This cover closes the side opening in a home robot's wheel fender, so that no shoe or finger meets the turning wheel. Its datum is a centre 40 mm above the floor, on the fender's flat outer seat. Round that centre the seat is a recess 209 mm in diameter, with a 160 mm opening behind it. The fender has 3.4 mm holes 90 mm from the centre, to the front, above and to the rear, reached from inside. The cover may stand out 40 mm and must stay 15 mm clear of the floor. A foot may press on it with 80 N. It is a visible, painted part; 40 a year.

At 40 a year a mould doesn't pay, so the cap is sintered in PA12, filled and painted. That also lets the screw bosses grow straight from the shell.

The outline is a disc of 102 mm radius, which leaves 2.5 mm all round in the recess. It is cut off flat 23 mm below its centre, 17 mm above the floor. A 2.5 mm web closes this flat edge and stiffens it where a shoe is most likely to touch.

The face is domed and stands 28 mm out. A domed 2.5 mm wall resists a foot better than a flat one; the 80 N still has to be tried on a first piece.

Three 7 mm bosses meet the fender's holes. Their 2.3 mm bores are 9 mm deep and take tapping screws from inside, so none shows. A ring groove 1.2 mm wide runs round the face at 85 mm radius. It leaves about 1 mm of wall, so that is the place to watch in the foot test.

The model, in CadQuery:

```python
"""Wheel cap. Built with z outward and y up; the z axis runs through the centre of its rim. z counts from the robot's centre plane, so the fender's seat is at z = 210."""

import cadquery as cq

FAR = 400
CAP_Z, CAP_R, CAP_X, CAP_CROWN, CAP_RING, CAP_HEM = 40, 102, 210, 238, 85, 17
CAP_BOSSES = [(90, 0), (0, 90), (-90, 0)]


def dome(t):
    """The cap's solid of revolution, drawn in by t."""
    rim = (CAP_R - t, CAP_X + 11 - t * 0.7)
    crown = (62, CAP_CROWN - t)
    profile = (
        cq.Sketch()
        .polygon([(0, CAP_X - t), (CAP_R - t, CAP_X - t), rim, crown, (0, CAP_CROWN - t), (0, CAP_X - t)])
        .vertices(cq.selectors.NearestToPointSelector((*rim, 0)))
        .fillet(8 - t)
        .reset()
        .vertices(cq.selectors.NearestToPointSelector((*crown, 0)))
        .fillet(160 - t)
        .reset()
    )
    return cq.Workplane("XZ").placeSketch(profile).revolve(360, (0, 0), (0, 1))


def below(y, z):
    """Everything under height y, from z outward."""
    return cq.Workplane(origin=(-FAR, -FAR, z)).box(2 * FAR, FAR + y, FAR - z, centered=False)


def rods(d, length):
    """Round bars at the bosses, from the seat outward."""
    return cq.Workplane(origin=(0, 0, CAP_X)).pushPoints(CAP_BOSSES).circle(d / 2).extrude(length)


room = dome(2.5).cut(rods(7, FAR - CAP_X)).cut(below(CAP_HEM - CAP_Z + 2.5, CAP_X))

# ring groove
groove = (
    cq.Workplane("XZ")
    .polyline([
        (CAP_RING - 0.6, CAP_X + 16.7),
        (CAP_RING + 0.6, CAP_X + 16.2),
        (CAP_RING + 0.6, FAR),
        (CAP_RING - 0.6, FAR),
    ])
    .close()
    .revolve(360, (0, 0), (0, 1))
)

result = (
    dome(0)
    .cut(room)
    .cut(below(CAP_HEM - CAP_Z, 0))
    .cut(groove)
    .cut(rods(2.3, 9))
)
```
